A toy ball turns in a ring on two poles. One pole is driven; this pin makes the other, free-running one, and it must also keep the ring's hub from coming off.

Distances are from the ball's centre, outward along the axis. Two bronze bushes with a 2.5 mm bore fill the pole's boss end to end, from 18.7 to 24.7 mm. The boss's inner face is at 17.5 mm, with a 3 mm hole from there to the bushes. The nylon hub stands from 24.9 to 29.3 mm and will be bored to suit. The pin goes in from inside the ball; the hub is then pressed on from outside. Electrical plugs below the pole reach up to 12.5 mm.

Worst load: 25 N sideways on the hub at 27.75 mm, when a cat pulls the tail. Saliva reaches the outer end. The need is 200,000 a year.

This is a headed pin in both senses: a head inside the ball holds it, and at this volume cold heading is the way to make it. The steel is stainless 304, because of the saliva.

The head is 3.6 mm across and 1.2 mm high. It can't pass the boss's 3 mm hole, and it gives the anvil a face to back while the hub is pressed on. It needs only about one diameter of wire, so one blow forms it. Its underside is at 17.1 mm, which with the hub's gap leaves 0.6 mm of end float. Its top, at 15.9 mm, stays clear of the plugs.

The 2.44 mm shank has 0.06 mm of play in the bushes. Bending under the side load is at most 25 x 4.55 = 114 N mm at the outer bush, or 80 MPa.

The tip is 2.2 mm, so that its knurl still passes the bushes. A short cone behind it sets the hub's depth.

The part in FreeCAD (millimetres):

```python
"""Idle pin. Knurled under the hub. Its head keeps the hub on the ball."""

import FreeCAD as App
import Part
from FreeCAD import Vector

PLAY = 0.2  # between moulded pieces that run
LEAD_IN = 0.3
BUSH_BORE = 2.5
BUSH_L = 3
POLE_OUTER_Z, POLE_FLOOR = 24.7, 1.2  # the poles' bushes go in from outside, close under the hubs that trap them
IDLE_BUSHES = 2
BORE_FLOOR_Z = -0.2  # sets only the inner end of the driven pole's shaft, nothing on this pin
SHAFT_D = BUSH_BORE - 0.06
COLLAR_D = 3.6
HEAD_H = 1.2
TIP_D = 2.2  # knurls stand 0.1 over their shank and bite that deep into nylon; on the tips they still pass the bushes. They are drawn smooth
SHAFT_Z = BORE_FLOOR_Z - 2 * PLAY, -29.2
IDLE_Z = POLE_OUTER_Z - IDLE_BUSHES * BUSH_L - POLE_FLOOR - 2 * PLAY, -SHAFT_Z[1]  # the underside of the idle pin's head, and its tip
HUB_Z = 23.7, POLE_OUTER_Z + PLAY, 26.2, 29.3  # collar's edge, its floor, shoulder, end


def turned(*points):
    """A solid of revolution about z through (radius, z) points."""
    outline = [Vector(r, 0, z) for r, z in points]
    face = Part.Face(Part.makePolygon(outline + outline[:1]))
    return face.revolve(Vector(0, 0, 0), Vector(0, 0, 1), 360)


def hub_tip(side):
    """From the end of a shaft inward: the knurled tip, and the cone that the hub is pressed up to."""
    r, end, floor = TIP_D / 2, IDLE_Z[1], HUB_Z[1]
    return [(x, side * z) for x, z in ((0, end), (r - LEAD_IN, end), (r, end - LEAD_IN), (r, floor + LEAD_IN), (SHAFT_D / 2, floor + 0.05))]


def idle_profile():
    head, under = COLLAR_D / 2, IDLE_Z[0]
    top = under - HEAD_H
    return [(0, top), (head - LEAD_IN, top), (head, top + LEAD_IN), (head, under), (SHAFT_D / 2, under), *hub_tip(1)[::-1]]


result = turned(*idle_profile())
Part.show(result)
```
